The last piece of the arm: whatever tool the customer picks bolts to it. The tool face follows ISO 9409-1-50-4-M6 and lies 36.15 mm from the wrist's shoulder.

On the wrist side there's a hollow spigot, Ø65.9 and 8.5 long, behind a Ø75 shoulder. It has eight radial M3 threads, 45° apart, 4.5 mm from the shoulder, and midway between two of them a 3 mm dowel that stands 2.5 mm out. A 9 mm wide rubber ring on a Ø73 seat will cover the screws.

Inside goes a round circuit board, Ø54, on two M3 screws 44 mm apart with 3 mm spacers; leave 7 mm above it. An M8 × 1 socket with a 6 mm thread connects the tool from the side, a quarter turn from the dowel.

Peak torque 28 N m, tools up to 5 kg, dusty workshop, 100 a year.

A cup does both jobs: its floor is the tool face and its rim takes the spigot. It is turned from 6061 bar and then drilled, since nearly everything is round.

The standard fixes the face: Ø63, a 31.5 mm recess 6 mm deep, four M6 on a 50 mm circle and a 6 mm pin hole. The floor is 15.65 mm thick, so the M6 threads can be 10 mm deep with 13 mm tap holes and still not break through into the electronics.

The room inside is Ø60 and 20.5 mm deep. On its spacers the board ends 15.9 mm below the rim, 7.4 mm from the spigot's end.

At the rim the bore is Ø66. The ring's seat at Ø73 leaves 3.5 mm of wall, countersunk for eight M3 screws; at peak each takes 28 / (8 × 0.033) = 106 N. An open slot receives the dowel. The socket screws into a 13 mm wide flat, cut 1.5 mm deep so that its thread has exactly 6 mm of wall.

The model, in CadQuery:

```python
"""Tool flange. ISO 9409-1-50-4-M6, with an M8 socket on a flat in its side."""

import cadquery as cq

FLANGE_REACH = 82.3  # axis 5 to the tool face
PITCH = {3: 0.5, 6: 1}
CLEARANCE = {3: 3.4}
SUNK_HEAD = 2.24  # ISO 10642: head diameter over thread diameter
SINK = 0.25  # how far a countersunk head lies under the surface
LEAD_IN = 0.5
SPIGOT_PLAY = 0.1  # play of a coupling between two links
BAND_T = 1
RING_W = 9  # cover ring over a clamp, or over a wrist's coupling screws
SPIGOT = 8.5
COUPLING_Z = -RING_W / 2  # where a clamp's two lips meet, or radial screws and clocking pin lie
CLOCK_PIN = 3

# the small joint module
NECK_D = 75
CROSS = 46.15
SOCKET_D = 66
COUPLING_SCREWS = 8

PIN_HOLE = 7
TOOL_L = FLANGE_REACH - CROSS
TOOL_FACE_D, TOOL_STEP, TOOL_PCD, TOOL_RECESS, TOOL_RECESS_DEPTH, TOOL_PIN = 63, 6.5, 50, 31.5, 6, 6  # ISO 9409-1-50-4-M6
TOOL_ROOM_D, TOOL_ROOM_DEPTH, TOOL_SOCKET_Z, TOOL_THREAD = 60, 20.5, -16, 10
TOOL_FLAT_W = 13
TOOL_FLAT_DEPTH = 1.5
TOOL_BOARD_PCD = 44
TOOL_BOARD_THREAD = 7.5


def turned(points):
    """A turned piece, from its outline as radius and height."""
    return cq.Workplane("XZ").polyline(points).close().revolve(360, (0, 0), (0, 1))


def tap_drill_depth(m, depth):
    return depth + 3 * PITCH[m]


def tapped(places, m, depth):
    """A blind thread down from each place, with the tap drill's run-out."""
    thread = places.circle(m / 2).extrude(-depth)
    drill = places.circle(round(m - PITCH[m], 1) / 2).extrude(-tap_drill_depth(m, depth))
    return thread.union(drill)


def sunk_d(m):
    return SUNK_HEAD * m + 2 * SINK


def sunk_hole(m, depth):
    """A clearance hole for an ISO 10642 screw; its cone runs on a little above the surface."""
    r, mouth = CLEARANCE[m] / 2, sunk_d(m) / 2
    return turned([(0, 0.3), (mouth + 0.3, 0.3), (r, r - mouth), (r, -depth), (0, -depth)])


RING_SEAT_D = NECK_D - 2 * BAND_T
CHAMFER = 2
TOOL_OUTLINE = [
    (0, -TOOL_L + TOOL_RECESS_DEPTH),
    (TOOL_RECESS / 2, -TOOL_L + TOOL_RECESS_DEPTH),
    (TOOL_RECESS / 2, -TOOL_L + LEAD_IN),
    (TOOL_RECESS / 2 + LEAD_IN, -TOOL_L),
    (TOOL_FACE_D / 2 - LEAD_IN, -TOOL_L),
    (TOOL_FACE_D / 2, -TOOL_L + LEAD_IN),
    (TOOL_FACE_D / 2, -TOOL_L + TOOL_STEP),
    (NECK_D / 2 - CHAMFER, -TOOL_L + TOOL_STEP),
    (NECK_D / 2, -TOOL_L + TOOL_STEP + CHAMFER),
    (NECK_D / 2, 0),
    (TOOL_ROOM_D / 2, 0),
    (TOOL_ROOM_D / 2, -TOOL_ROOM_DEPTH),
    (0, -TOOL_ROOM_DEPTH),
]
TOOL_FACE = cq.Plane(origin=(0, 0, -TOOL_L), xDir=(1, 0, 0), normal=(0, 0, -1))

# where a spigot plugs in: bore, clocking slot, ring seat and the radial screws' holes
socket = turned([
    (0, 1),
    (SOCKET_D / 2 + LEAD_IN + 1, 1),
    (SOCKET_D / 2, -LEAD_IN),
    (SOCKET_D / 2, -SPIGOT - 0.5),
    (0, -SPIGOT - 0.5),
])
clock_slot = (
    cq.Workplane("XY")
    .box(NECK_D / 2 + 1 - SOCKET_D / 2 + 1, CLOCK_PIN + SPIGOT_PLAY, RING_W, centered=(False, True, False))
    .translate((SOCKET_D / 2 - 1, 0, COUPLING_Z - CLOCK_PIN / 2 - 0.5))
)
ring_seat = (
    cq.Workplane("XY", origin=(0, 0, -RING_W))
    .circle(NECK_D / 2 + 8)
    .circle(RING_SEAT_D / 2)
    .extrude(RING_W + 1)
)
screw_hole = sunk_hole(3, (RING_SEAT_D - SOCKET_D) / 2 + 1).rotate((0, 0, 0), (0, 1, 0), 90).val()
coupling_holes = (
    cq.Workplane("XY", origin=(0, 0, COUPLING_Z))
    .polarArray(RING_SEAT_D / 2, 180 / COUPLING_SCREWS, 360, COUPLING_SCREWS)
    .eachpoint(lambda loc: screw_hole.moved(loc), useLocalCoordinates=True)
)

# tool face
tool_threads = tapped(cq.Workplane(TOOL_FACE).polarArray(TOOL_PCD / 2, 45, 360, 4), 6, TOOL_THREAD)
pin_hole = cq.Workplane(TOOL_FACE).center(0, TOOL_PCD / 2).circle(TOOL_PIN / 2).extrude(-PIN_HOLE)

# M8 socket on its flat
flat_y = NECK_D / 2 - TOOL_FLAT_DEPTH
tool_flat = (
    cq.Workplane("XY")
    .box(NECK_D, TOOL_FLAT_DEPTH + 1, TOOL_FLAT_W, centered=(True, False, True))
    .translate((0, flat_y, TOOL_SOCKET_Z))
)
tool_socket = (
    cq.Workplane("XZ", origin=(0, flat_y, TOOL_SOCKET_Z))
    .circle(8 / 2)
    .extrude((NECK_D - TOOL_ROOM_D) / 2 + 1)
)

tool_board_screws = tapped(
    cq.Workplane("XY", origin=(0, 0, -TOOL_ROOM_DEPTH))
    .pushPoints([(TOOL_BOARD_PCD / 2, 0), (-TOOL_BOARD_PCD / 2, 0)]),
    3,
    TOOL_BOARD_THREAD,
)

result = (
    turned(TOOL_OUTLINE)
    .cut(socket)
    .cut(clock_slot)
    .cut(ring_seat)
    .cut(coupling_holes)
    .cut(tool_threads)
    .cut(pin_hole)
    .cut(tool_flat)
    .cut(tool_socket)
    .cut(tool_board_screws)
)
```
